This part carries a 30 g action camera on the front deck of a racing drone. The camera has a 3 mm thick hinge lug on an M3 cross bolt and is tilted by hand. Measured from the aircraft's centre, nose toward -y, M2 screws pass down into metal posts at (±11, -35) and must clamp firmly. The deck has one more 2.2 mm hole at (1.6, -22.4), open from below. It is forked: ahead of y = -29 there is nothing between x = ±9, and the pilot's lens, 14 mm across, looks up through that gap. A landing presses on the bolt with 15 N, and a knock pushes it forward with 20 N. Make 400 a year.

The forward knock tries to lift the back of the foot. With the bolt 8.4 mm up, 20 N makes 168 N·mm. If the foot tips about the fork's root, a screw 6.6 mm behind it pulls 25 N. I put a 5 mm heel there with an M2 heat-set insert, screwed from below; its hold in the plastic is to be tested.

The foot is 2 mm thick and notched round the lens. Its front holes take brass sleeves, so the screws clamp metal.

Two prongs with flared roots and 3.2 mm holes carry the bolt. The lug goes in the 4.9 mm gap between them, with 1.9 mm of washers to fill the rest before tightening. The thicker prong is 8.3 mm of solid plastic. Two prongs of 3.2 mm in its place would leave a 1.9 mm gap, which takes no lug of this thickness and is a weak spot when empty: the bolt would draw it shut, and 100 N, 5.2 mm above the flare, would bend the outer prong to about 37 MPa, enough to split PETG between its layers. An M3 bolt tightened by hand can pull more than that; the solid prong leaves it no gap to close there.

It is PETG, printed solid on its foot. PETG holds an insert well.

The model, in CadQuery:

```python
"""Action camera mount. Two prongs for an action camera, on a foot that the two front screws and a third under its heel hold to the deck."""

import cadquery as cq

FRONT_POST = (11, -35)
NOSE_Y = -38
CHEEK_IN, CHEEK_OUT, CHEEK_REAR, CHEEK_R = 7.7, 14.2, -25.5, 2.8
PRINT_HOLE = 2.4
MOUNT_T, MOUNT_NOTCH_Y, MOUNT_APEX_Y, MOUNT_APEX_R = 2, -31.5, -17.5, 10
PRONGS = ((-7.3, -4.9), (0, 8.3))  # from x, to x; the second is solid, so that the bolt has no empty gap to draw shut
PRONG_Y, PRONG_H, PRONG_R, PRONG_FLARE, PRONG_EDGE_R = -26, 8.4, 4, 0.6, 0.5
PRONG_HOLE = 3.2  # M3 cross bolt of a stripped action camera
HEEL, HEEL_D, HEEL_H = (1.6, -22.4), 5, 4.2  # boss behind the thick prong, screwed down from under the deck
INSERT_D, INSERT_L = 3, 3  # M2 heat-set insert
LIMITER_HOLE = 3.1


def both_sides(*points):
    return [(side * x, y) for x, y in points for side in (-1, 1)]


def corners(plate, *points):
    """The plate's upright edges that lie nearest to the given points."""
    return plate.newObject([plate.edges(cq.selectors.NearestToPointSelector((x, y, MOUNT_T / 2))).val() for x, y in points])


def prong(left, right):
    """One of the action camera's prongs, with rounded edges."""
    outline = (
        cq.Sketch()
        .arc((PRONG_Y, PRONG_H), PRONG_R, 0, 360)
        .segment((MOUNT_NOTCH_Y + 0.4, 1), (PRONG_Y + PRONG_R - 0.6, 1))
        .hull()
    )
    bolt = cq.Workplane("YZ", origin=(left, PRONG_Y, PRONG_H)).circle(PRONG_HOLE / 2).extrude(right - left)
    return (
        cq.Workplane("YZ", origin=(left, 0, 0))
        .placeSketch(outline)
        .extrude(right - left)
        .faces("|X")
        .edges("not <Z")
        .fillet(PRONG_EDGE_R)
        .cut(bolt)
    )


half = [(CHEEK_IN, MOUNT_NOTCH_Y), (CHEEK_IN, NOSE_Y), (CHEEK_OUT, NOSE_Y), (CHEEK_OUT, CHEEK_REAR)]
mount = (
    cq.Workplane("XY")
    .polyline([*half, (0, MOUNT_APEX_Y), *[(-x, y) for x, y in half[::-1]]])
    .close()
    .extrude(MOUNT_T)
)
mount = corners(mount, (0, MOUNT_APEX_Y)).fillet(MOUNT_APEX_R)
mount = corners(mount, *both_sides(half[2])).fillet(CHEEK_R)
mount = corners(mount, *both_sides(half[1], half[3])).fillet(1)
mount = mount.faces(">Z").edges().chamfer(0.4)

for left, right in PRONGS:
    mount = mount.union(prong(left, right))
for left, right in PRONGS:
    flare = (  # flared root
        cq.Workplane("XZ", origin=(0, PRONG_Y - PRONG_FLARE, 0))
        .polyline([
            (left - PRONG_FLARE, MOUNT_T),
            (right + PRONG_FLARE, MOUNT_T),
            (right, MOUNT_T + 2 * PRONG_FLARE),
            (left, MOUNT_T + 2 * PRONG_FLARE),
        ])
        .close()
        .extrude(PRONG_R - PRONG_FLARE, both=True)
    )
    mount = mount.union(flare)

heel = cq.Workplane("XY", origin=(*HEEL, 0))
mount = (
    mount.union(heel.circle(HEEL_D / 2).extrude(HEEL_H))
    .cut(heel.circle(INSERT_D / 2).extrude(INSERT_L))
    .cut(heel.circle(PRINT_HOLE / 2).extrude(INSERT_L + 0.6))
    .cut(cq.Workplane("XY").pushPoints(both_sides(FRONT_POST)).circle(LIMITER_HOLE / 2).extrude(MOUNT_T))
)

result = mount
```
